Two of these arms join a dozer blade to a 1,700 kg tracked machine; 24 are needed a year.

Sizes are from the pivot's axis, forward and up:
- At the pivot, a steel boss of 56 mm outside diameter is welded through the arm. The machine's frame stands 50 mm behind the axis.
- The blade's cross beam is 60 mm deep and 100 mm high. Its rear face is 739 mm forward, and it reaches from 90 mm below the axis to 10 mm above.
- A tie between the arms meets the inner face 300 mm forward and 16 mm below. It shares the twist with the beam.
- The blade's top lip ends 797 mm forward, 52 mm up. Stay behind it.

Worst load: 15 kN vertically at the pivot, opposite on the two arms, with 11 kN along the arm. The arm works in mud and gravel.

Bending in the arm's own plane decides it, so I use a plate on edge: 20 mm S355, laser-cut.

From the pivot to the tie the arm carries the load alone; ahead of that, tie and beam share it. At the tie the arm is about 83 mm high, and 15,000 x 300 / (20 x 83² / 6) gives 196 MPa; the pull along the arm adds 7 MPa. S355 carries that with room for the welds.

At the pivot the end is rounded to 43 mm. That leaves nearly 15 mm of plate round the 56.3 mm hole for the boss, and 7 mm to the frame as the arm swings.

At the front the arm butts against the beam's rear face and then rises over its top as a rib, so the weld runs along two faces instead of one. An 80 mm radius leads into the rib. Its tip stops 789 mm forward, behind the blade's lip.

The model, in CadQuery:

```python
"""Blade arm. Its front end rises over the beam as a rib.

The pivot's axis is at x = -320, z = 170; forward is -x and up is +z.
"""

import math
import cadquery as cq

BOSS_D = 56
BLADE_PIVOT = (-320, 170)
ARM_T = 20
BOARD_CENTRE = (-1345, 130)
BOARD_R = 220
BOARD_T = 6
BLADE_H = 215
BEAM_X, BEAM_W, BEAM_H = BOARD_CENTRE[0] + BOARD_R + BOARD_T, 60, 100


def polar(radius, angle, centre=(0, 0)):
    return centre[0] + radius * math.cos(math.radians(angle)), centre[1] + radius * math.sin(math.radians(angle))


def tangent_angle(point, centre, radius, way):
    """The angle at which a line from a point touches a circle, on one side or the other."""
    towards = math.atan2(point[1] - centre[1], point[0] - centre[0])
    return math.degrees(towards + way * math.acos(radius / math.dist(point, centre)))


def span(size, middle=0):
    return middle - size / 2, middle + size / 2


BEAM_BACK, BEAM_Z = BEAM_X + BEAM_W, span(BEAM_H, BOARD_CENTRE[1])

END_R = 43
heel = (BEAM_BACK, BEAM_Z[0] + 10)
bend = (BEAM_BACK + 90, BEAM_Z[1] - 5)
start = tangent_angle(heel, BLADE_PIVOT, END_R, 1)
end = tangent_angle(bend, BLADE_PIVOT, END_R, -1)

arm = (
    cq.Workplane("XZ")
    .moveTo(*heel)
    .lineTo(*polar(END_R, start, BLADE_PIVOT))
    .threePointArc(polar(END_R, (start + end) / 2, BLADE_PIVOT), polar(END_R, end, BLADE_PIVOT))
    .lineTo(*bend)
    .lineTo(BEAM_X + 10, BLADE_H + 5)
    .lineTo(BEAM_X + 10, BEAM_Z[1])
    .lineTo(BEAM_BACK, BEAM_Z[1])
    .close()
    .moveTo(*BLADE_PIVOT)
    .circle((BOSS_D + 0.3) / 2)
    .extrude(ARM_T / 2, both=True)
    .edges("|Y")
    .edges(cq.selectors.NearestToPointSelector((bend[0], 0, bend[1])))
    .fillet(80)
)

result = arm
```
